Water on a counter must not run under a faucet's cover plate and down the sink holes. This seal lies between the counter and the rim of a rigid plastic filler.

- Datum: the middle hole's centre. Holes up to 38 mm across lie there and 101.6 mm to each side; the filler can sit up to 2 mm off them.
- The filler's rim is 251.4 x 52.4 mm, with slightly bulging sides and 2.2 mm corners. Nothing may show beyond it.
- A hub 44.4 mm across stands on the counter in the middle and holds the rim 1.95 mm above it.
- The seal must stay on the filler while the fitter handles it.
- Stone, steel or laminate counters, not quite flat; water and cleaners.
- One per faucet, 50,000 a year.

Uneven counters and a light clamp call for soft closed-cell foam. It is 3 mm thick, and the hub stops it at 1.95 mm: a 35% squeeze that follows small hollows. A self-adhesive face holds it on the filler.

The frame follows the rim's outline and is 3.8 mm wide. At the middle of the long sides that leaves 0.2 mm to the hub, so it can't be wider there. Beside the outer holes its outer edge passes 3.6 mm outside a 38 mm hole, and still 1.6 mm when the filler sits 2 mm off.

It is a flat shape of one thickness, so a steel-rule die cuts it in one stroke.

The model, in CadQuery:

```python
"""Deck gasket. A self-adhesive frame of closed-cell foam, which seals the under-plate's rim on the counter."""

import cadquery as cq

PLATE_LENGTH, PLATE_WIDTH = 254, 55
PLATE_CORNER, PLATE_CORNER_R = (124.5, 22.3), 3.5
DECK_GASKET, DECK_GASKET_INSET, DECK_GASKET_WIDTH = 3, 1.3, 3.8


def plate_outline(inset):
    x, y = (v - inset for v in PLATE_CORNER)
    x_mid, y_mid = PLATE_LENGTH / 2 - inset, PLATE_WIDTH / 2 - inset
    return (
        cq.Workplane("XY")
        .moveTo(-x, -y)
        .threePointArc((0, -y_mid), (x, -y))
        .threePointArc((x_mid, 0), (x, y))
        .threePointArc((0, y_mid), (-x, y))
        .threePointArc((-x_mid, 0), (-x, -y))
        .close()
        .extrude(DECK_GASKET)
        .edges("|Z")
        .fillet(max(PLATE_CORNER_R - inset, 1))
    )


gasket = plate_outline(DECK_GASKET_INSET).cut(plate_outline(DECK_GASKET_INSET + DECK_GASKET_WIDTH))

result = gasket
```
